A toy puppy smiles with an open mouth, and a red tongue lies in it. It doesn't move. Depths are from the mouth's back wall, positive toward the viewer; heights are from the fixing point.

- The mouth is about 23 mm wide and open from about 4 mm below the fixing point to about 5 mm above it. The lower lip stands about 2 mm before the back wall, and the snout above the mouth about 12 mm.
- The back wall is curved, so a seat for the tongue is sunk in it, with the tongue's outline and 0.1 mm of play all round. Its flat floor lies at a depth of -0.1 mm; its rim is about 0.5 mm high at the top and 1.7 mm at the bottom.
- At the fixing point the seat's floor has a round recess, 4.0 mm across and 1.4 mm deep. Behind its floor, which is 1.5 mm thick, a 2 mm tapping screw, 6 mm long, comes through from inside the head; its head bears 3 mm behind the mouth's back wall.
- A child's fingers will get at it, and it must not come off as a small part, nor in a drop of 0.9 m.
- The red must not wear off, and no screw may show.
- 100,000 are needed a year.

Colour that lasts without paint means a separate piece in red ABS. It is small and has no hidden corners, so a plain two-part mould makes it.

It is a rounded body, 15.6 mm wide and just over 5 mm deep. So it stands about 3 mm out over the lower lip, where it is seen, but stays well back under the snout, which shields it. Its back is flat and lies on the seat's floor, and the seat's rim keeps it from turning on its one screw.

From the back stands a spigot, 3.8 mm thick and 1.4 mm long, which enters the recess and takes side loads off the screw. The pilot hole runs through it, 5.2 mm deep. Of the 6 mm screw 4.5 mm enter the tongue; less the hole's lead-in of 0.3 mm and the screw's point of 1.6 mm, 2.6 mm grip fully. A pull of 90 N, as toys are tested with, shears the ABS there with 90 / (π × 2 × 2.6) = 5.5 MPa, and it bears about 20. The front stays closed, so nothing shows.

Underneath, a narrow flat is cut with a degree of draft. The gate sits there, out of sight, and its mark can't hold the tongue off its seat.

The model, in CadQuery:

```python
"""Tongue, drawn in the whole toy's frame: x across, z up, the viewer toward -y.
The mouth's back wall is at y = MOUTH_FLOOR, and the fixing point at x = 0, z = TONGUE_SCREW."""

import math
import cadquery as cq

THIN = 1.5
DRAFT, PIN_DRAFT = 1.0, 0.7
GATE_ROOM = 0.6  # a flat or notch where a gate's vestige lies in a close seat
PILOT = 1.6
CLEAR = 2.3
BOSS = 4.2
MOUTH_FLOOR = -44.8
TONGUE = ((-7.8, 0, 7.8), (-50, MOUTH_FLOOR + 0.5, -42), (53.9, 57.6, 59.5))  # low, widest, high
FULLNESS = (2, 2.2, 2.2)  # 2 is an ellipse and 6 nearly square
TONGUE_SCREW = 57.2
COUNT = 32


def outside(point):
    """Whether a point lies outside the rounded body."""
    total = 0
    for v, (low, mid, high), power in zip(point, TONGUE, FULLNESS):
        total += ((mid - v) / (mid - low) if v < mid else (v - mid) / (high - mid)) ** power
    return total > 1


def spot(tilt, turn):
    """The point of the skin that lies in a direction from the body's centre."""
    way = (math.sin(tilt) * math.cos(turn), math.cos(tilt), math.sin(tilt) * math.sin(turn))
    way = [w * ((high - low) / 2 + w * ((high + low) / 2 - mid) / 2) for w, (low, mid, high) in zip(way, TONGUE)]
    near, far = 0, 3
    for _ in range(19):
        middle = (near + far) / 2
        point = [span[1] + middle * w for span, w in zip(TONGUE, way)]
        near, far = (near, middle) if outside(point) else (middle, far)
    return cq.Vector(*point)


def girdle(tilt):
    """One section of the body."""
    points = [spot(tilt, math.pi * (1 + (2 * k + 1) / COUNT)) for k in range(COUNT)]
    edge = cq.Edge.makeSpline(points, periodic=True, parameters=list(range(COUNT + 1)))
    return cq.Wire.assembleEdges([edge])


def pole(tilt):
    """An end of the body: a section without size, taken from the tip of a cone."""
    cone = cq.Solid.makeCone(0, 1, 1, pnt=spot(tilt, 0))
    tip = min(cone.Vertices(), key=lambda v: v.Z)
    edge = next(e for e in tip.ancestors(cone, "Edge") if len(e.Vertices()) == 1)
    return cq.Wire.assembleEdges([edge])


def skin():
    """The body, lofted along y through its sections."""
    last = COUNT // 2
    sections = [girdle(math.pi * k / last) for k in (0.15, 0.5, *range(1, last), last - 0.5, last - 0.15)]
    return cq.Solid.makeLoft([pole(0), *sections, pole(math.pi)])


def turned(steps):
    """A round body from the fixing point toward -y; each step is a diameter and how far from the point it lies."""
    return (
        cq.Workplane("XY", origin=(0, MOUTH_FLOOR + THIN, TONGUE_SCREW))
        .polyline([(0, -steps[0][1]), *((d / 2, -y) for d, y in steps), (0, -steps[-1][1])])
        .close()
        .revolve(360, (0, 0, 0), (0, 1, 0))
    )


front = cq.Workplane("XY").box(40, 70 + MOUTH_FLOOR + 0.1, 20, centered=False).translate((-20, -70, 50))

gate_flat = (
    cq.Workplane("XY")
    .box(20, 12, 5, centered=False)
    .translate((-10, -10, -5))
    .rotate((0, 0, 0), (1, 0, 0), -DRAFT)
    .translate((0, MOUTH_FLOOR, TONGUE[2][0] + GATE_ROOM))
)

boss = turned([(BOSS - 0.4, 0), (BOSS - 0.4 + 2 * THIN * math.tan(math.radians(DRAFT)), THIN)])

# Cored hole for a tapping screw, with a lead-in.
depth = 5.2
mouth, taper = PILOT + 0.08, 2 * math.tan(math.radians(PIN_DRAFT))
pilot = turned([(CLEAR, 0), (mouth, (CLEAR - mouth) / 2), (mouth - depth * taper, depth)])

result = cq.Workplane(obj=skin()).intersect(front).cut(gate_flat).union(boss).cut(pilot)
```
